This shelf carries the pack, valves and electronics of a model dozer, about 0.7 kg, above its drive motors. Datum: the sprocket axis, x forward, y from the centreline. The hull's walls are at y ±37, its rear wall ends at x -21, and an oil tank begins at x 180. Bosses reach in to y ±33 between x 145 and 155. The shelf rests on a motor plate from x 20 to 40, with M2 countersunk screws at (30, ±4), and on M3 posts at (174, ±24). M3 screws hold the valves at (165, ±15) and a circuit board at (16.5 and 91.5, -29 and -13). The pack covers y -7.5 to 34.5 and is tied by a 16 mm strap at x 73. Motor leads need a 9 mm grommet hole at (129, 0). Make 50 a year.

Everything on the shelf is light, so a flat 1.5 mm sheet of 5052 aluminium will do, laser-cut with two drilled countersinks and no bends. Between motor plate and posts it spans 134 mm; 5 N in the middle bends a 73 mm wide sheet by about 0.17 mm. It runs from x -20 to 179, 1 mm short of rear wall and tank, and is 73 mm wide, 0.5 mm clear of each side. From x 138 forward it narrows to 60 mm, which passes the bosses with 3 mm to spare. The strap goes through a 1.5 mm slot on one side of the pack and a notch in the shelf's edge on the other, each 17 mm long. M3 holes are 3.4 mm, so the bought parts need not match exactly.

CAD program (CadQuery, mm):

```python
"""Tray."""

import cadquery as cq

SIDES = (-1, 1)  # right, left
CLEAR = {2: 2.4, 3: 3.4, 4: 4.5}  # clearance holes
HULL_Y = 39
WALL = 2
REAR_T = 3
HULL_REAR = -24
HULL_IN = HULL_Y - WALL
MOTOR_X = 40
MOTOR_PLATE_T = 20
PIVOT_X = 150
TRAY_T = 1.5
TRAY_POST = (174, 24)
TRAY_SCREW_Y = 4
TRAY_PORT = (129, 0)
TRAY_PORT_D = 9
VALVE_X = 152
VALVE_FEET = (-15, 15)
BATTERY = (134, 42, 26)
BATTERY_AT = (49, 13.5)
STRAP_X = 73
STRAP_W = 16
RACK_Y = -21
BOARD_X = 54
BOARD_HOLES = (37.5, 8)


def countersunk(body, points, d):
    """Holes for ISO 10642 screws, from the top of the tray."""
    top = body.faces(">Z").workplane(origin=(0, 0, TRAY_T))
    return top.pushPoints(points).cskHole(CLEAR[d], 2 * 1.12 * d, 90)


BOARD_POSTS = [(BOARD_X + a * BOARD_HOLES[0], RACK_Y + b * BOARD_HOLES[1]) for a in SIDES for b in SIDES]

wide, narrow, step = HULL_IN - 0.5, 30, PIVOT_X - 12
rear, front = HULL_REAR + REAR_T + 1, TRAY_POST[0] + 5
tray = (
    cq.Workplane("XY")
    .polyline([(rear, -wide), (step, -wide), (step, -narrow), (front, -narrow), (front, narrow), (step, narrow), (step, wide), (rear, wide)])
    .close()
    .extrude(TRAY_T)
    .edges("|Z and (<X or >X or <Y or >Y)")
    .fillet(2)
)

for y0, y1 in ((BATTERY_AT[1] - BATTERY[1] / 2 - 1.5, BATTERY_AT[1] - BATTERY[1] / 2), (BATTERY_AT[1] + BATTERY[1] / 2, wide)):  # for the battery's strap
    tray = tray.cut(cq.Workplane("XY").center(STRAP_X, (y0 + y1) / 2).rect(STRAP_W + 1, y1 - y0).extrude(TRAY_T))

tray = (
    tray.faces(">Z")
    .workplane(origin=(0, 0, TRAY_T))
    .pushPoints([TRAY_PORT])
    .hole(TRAY_PORT_D)  # motor leads
    .faces(">Z")
    .workplane(origin=(0, 0, TRAY_T))
    .pushPoints([(TRAY_POST[0], s * TRAY_POST[1]) for s in SIDES] + [(VALVE_X + 13, y) for y in VALVE_FEET] + BOARD_POSTS)
    .hole(CLEAR[3])
)
tray = countersunk(tray, [(MOTOR_X - MOTOR_PLATE_T / 2, s * TRAY_SCREW_Y) for s in SIDES], 2)

result = tray
```
